- Keeps wires off the turning armature of a brake inside a servo motor, and guides them to a window. Datum: front face of the brake's mounting flange, positive forward; 90° is up.
- Brake's still outer pole: 52 mm across, from 3 to 14.6. Its own two leads leave it at 90°.
- Armature: 52 mm across, turning, from 14.8 to 18.4; a 46 mm disc turns ahead of it to 21.8.
- The 0.2 mm gap between pole and armature is checked with a feeler from above.
- Housing bore round it: 67.2 mm at the datum, 67.9 at 15.8, 68.2 at 22.8. Its window is 31 mm wide, centred at 90°, from 0 to 15.8.
- Wires from the front: three of 2.6 mm and two of 1 mm.
- Three M3 screws end near the datum at radius 26.5 (75°, 195°, 315°).
- Warm, beside windings; 10,000 a year.

The guard must insulate, resist heat and leave the brake's magnetic field alone. Flame-retardant PA6-GF30 does this, and one moulding gives sleeve and ducts together.

- The sleeve is 22.8 mm long, so it covers armature and disc. Its wall is 1.3 mm at the front, where the bore clears the armature by 1 mm all round.
- Behind the armature the bore steps in to 52.4 mm, narrows to 52.1 mm, and is bonded to the still pole over 9.6 mm.
- Four radial walls at the front form two ducts, one for the phase wires and one for the thin pair. At the wires' radius a duct is 8.4 mm wide, for 7.8 mm of phase wire. The walls reach radius 33.5 and stop where the window starts.
- Between the ducts a slot about 8 mm wide, open to the rear, lets the feeler into the gap and the brake's leads out. It also bares the rear 1 mm of the armature, so the brake's leads must go straight up from the pole, with no slack in the slot.
- Three shallow notches leave room at the screws.
- Bore and outside have draft, since the sleeve comes off a core.

The part in build123d (millimetres):

```python
"""Lead guard. Keeps the leads off the turning armature, and leads them in two ducts to the front window.

z = 0 is the guard's front end, 22.8 ahead of the brief's datum, and z runs to the rear; y is up.
Angles run anticlockwise as seen from the rear. Names in _AT are distances behind the motor's flange face.
"""

from math import radians, tan
from build123d import *

WALL_AT = 178
BRAKE_ANGLES = (75, 195, 315)
BRAKE_D = 52
BRAKE_FLANGE_T = 4.2
BRAKE_SPRING_AT, BRAKE_SPRING_T, ARMATURE_T, BRAKE_GAP = 155, 0.4, 3.6, 0.2
POLE_AT = BRAKE_SPRING_AT + BRAKE_SPRING_T + ARMATURE_T + BRAKE_GAP
BRAKE_FLANGE_AT = WALL_AT - BRAKE_FLANGE_T  # front face of the brake's mounting flange, the brief's datum
GUARD_AT, GUARD_WALL, GUARD_CLEAR, GUARD_PLAY, GUARD_DRAFT = 151, 1.3, 1, 0.1, 0.6
GUARD_L = BRAKE_FLANGE_AT - GUARD_AT
GAUGE_SLOT_AT, GAUGE_SLOT_W = 158, 8  # lets a feeler gauge through the front window into the gap
TIP_NOTCH_W, TIP_NOTCH_L = 7, 1.5  # room for the tips of the brake screws
DUCT_R, DUCT_L, DUCT_WALL, DUCT_ANGLES = 33.5, 7, 1.2, (62, 80, 100, 118)  # walls of two lead ducts on the guard


def half_section(points):
    """A section to revolve about z, from (diameter, z) points."""
    with BuildSketch(Plane.XZ) as section:
        with BuildLine():
            Polyline([(d / 2, z) for d, z in points], close=True)
        make_face()
    return section.sketch


def disc(d, plane=Plane.XY, places=((0, 0),)):
    with BuildSketch(plane) as sketch:
        with Locations(*places):
            Circle(d / 2)
    return sketch.sketch


def guard_bore():
    """Clear of the armature in front; behind it, a bonded seat on the outer pole."""
    step, slope = POLE_AT + 1 - GUARD_AT, 2 * tan(radians(GUARD_DRAFT))
    clear, seat = BRAKE_D + 2 * GUARD_CLEAR, BRAKE_D + GUARD_PLAY
    with BuildPart() as bore:
        revolve(half_section([(0, 0), (clear + step * slope, 0), (clear, step), (seat + (GUARD_L - step) * slope, step + 1),
                              (seat, GUARD_L), (0, GUARD_L)]), Axis.Z)
    return bore.part


outside, slot_l = BRAKE_D + 2 * (GUARD_CLEAR + GUARD_WALL), BRAKE_FLANGE_AT - GAUGE_SLOT_AT
with BuildPart() as guard:
    extrude(disc(outside + 0.2), GUARD_L, taper=2 * GUARD_DRAFT)
    for angle in DUCT_ANGLES:
        with BuildSketch(Plane.XY.rotated((0, 0, angle))):
            Rectangle(DUCT_R, DUCT_WALL, align=(Align.MIN, Align.CENTER))
        extrude(amount=DUCT_L, taper=GUARD_DRAFT)
    add(guard_bore(), mode=Mode.SUBTRACT)
    for angle, width, length in [(90, GAUGE_SLOT_W, slot_l)] + [(a, TIP_NOTCH_W, TIP_NOTCH_L) for a in BRAKE_ANGLES]:
        with BuildSketch(Plane.YZ.rotated((0, 0, angle))):
            with Locations((0, GUARD_L)):
                Trapezoid(width + 0.5, length, 89, rotation=180, align=(Align.CENTER, Align.MIN))
        extrude(amount=outside, mode=Mode.SUBTRACT)

result = guard.part
```
